The front bumper bar protects a 230 kg hire mower that people steer into posts and rails at 3 km/h, which is 80 J. It must take a steady push of 1.6 kN at mid-span, all the tracks can grip, without lasting bend. A full-speed hit may bend it, as long as it stays on and doesn't reach the frame.

It is carried by two solid 30 mm square arms, 524 mm either side of the machine's centre line. Take the middle of the arms' front ends as datum. The ends are cut back 12 degrees on the outboard side. A frame tube lies 43 mm behind the datum, between the arms. The tracks start 69 mm behind it, from 512 to 652 mm off centre; stay inside their outer edges. The bar's ends must not catch on fences or legs. It lives outdoors. 300 a year.

At 1.6 kN on a 1,048 mm span, taken as simply supported, the bending moment is 419 N·m. A 30 × 30 × 2 tube has about 1,870 mm³ of section modulus, so it sees 225 MPa. That rules out S235 with any margin and suits S355.

The 80 J hit is beyond its elastic range. It yields at about 2.5 kN after 10 mm, then folds roughly another 23 mm. The total stays inside the 47 mm between the bar's back and the frame tube.

The bar is one length of tube, straight for 1,016 mm, with both ends bent back 60 degrees on a 90 mm centre-line radius, three times the tube's width. The bends begin just inboard of the arms, so the arms' 12 degree ends meet the curve and are welded there. Bent back, the ends slide along a fence. They stop 604 mm off centre, within the tracks, and 10 mm of straight tube at each end takes a plug. Powder coat follows welding.

CAD program (FreeCAD, mm):

```python
"""Bumper. The origin is the middle of the bar, on the tube's centre line, 18.5 mm in front of the datum at the arms' ends; x forward, y to the left, z up."""

from math import cos, radians, sin, sqrt
import FreeCAD as App
import Part
from FreeCAD import Vector

UP = Vector(0, 0, 1)
TUBE = 30
CAGE_TUBE = (TUBE, TUBE, 2, 3)
BUMPER_HALF = 508
BUMPER_R = 90
BUMPER_BEND = 60
BUMPER_TAIL = 10


def polar(r, angle):
    return r * cos(radians(angle)), r * sin(radians(angle))


def rounded_rectangle(w, h, r):
    x, z = w / 2, h / 2
    k = r * (1 - sqrt(0.5))
    edges = [
        Part.LineSegment(Vector(x, 0, -z + r), Vector(x, 0, z - r)),
        Part.Arc(Vector(x, 0, z - r), Vector(x - k, 0, z - k), Vector(x - r, 0, z)),
        Part.LineSegment(Vector(x - r, 0, z), Vector(-x + r, 0, z)),
        Part.Arc(Vector(-x + r, 0, z), Vector(-x + k, 0, z - k), Vector(-x, 0, z - r)),
        Part.LineSegment(Vector(-x, 0, z - r), Vector(-x, 0, -z + r)),
        Part.Arc(Vector(-x, 0, -z + r), Vector(-x + k, 0, -z + k), Vector(-x + r, 0, -z)),
        Part.LineSegment(Vector(-x + r, 0, -z), Vector(x - r, 0, -z)),
        Part.Arc(Vector(x - r, 0, -z), Vector(x - k, 0, -z + k), Vector(x, 0, -z + r)),
    ]
    return Part.Face(Part.Wire([e.toShape() for e in edges]))


def tube_section(w, h, wall, r):
    outer = rounded_rectangle(w, h, r)
    inner = rounded_rectangle(w - 2 * wall, h - 2 * wall, r - wall)
    return outer.cut(inner).Faces[0]


section = tube_section(*CAGE_TUBE)
bar = section.translated(Vector(0, -BUMPER_HALF, 0)).extrude(Vector(0, 2 * BUMPER_HALF, 0))

# The bend and the straight tail at the left end
bend_start = section.translated(Vector(0, BUMPER_HALF, 0))
bend_centre = Vector(-BUMPER_R, BUMPER_HALF, 0)
bend = bend_start.revolve(bend_centre, UP, BUMPER_BEND)
dy, dx = polar(BUMPER_TAIL, BUMPER_BEND)
tail = bend_start.rotated(bend_centre, UP, BUMPER_BEND).extrude(Vector(-dx, dy, 0))

ends = [bend, tail]
ends += [s.mirror(Vector(0, 0, 0), Vector(0, 1, 0)) for s in ends]
bumper = bar.multiFuse(ends).removeSplitter()

result = bumper
Part.show(result)
```
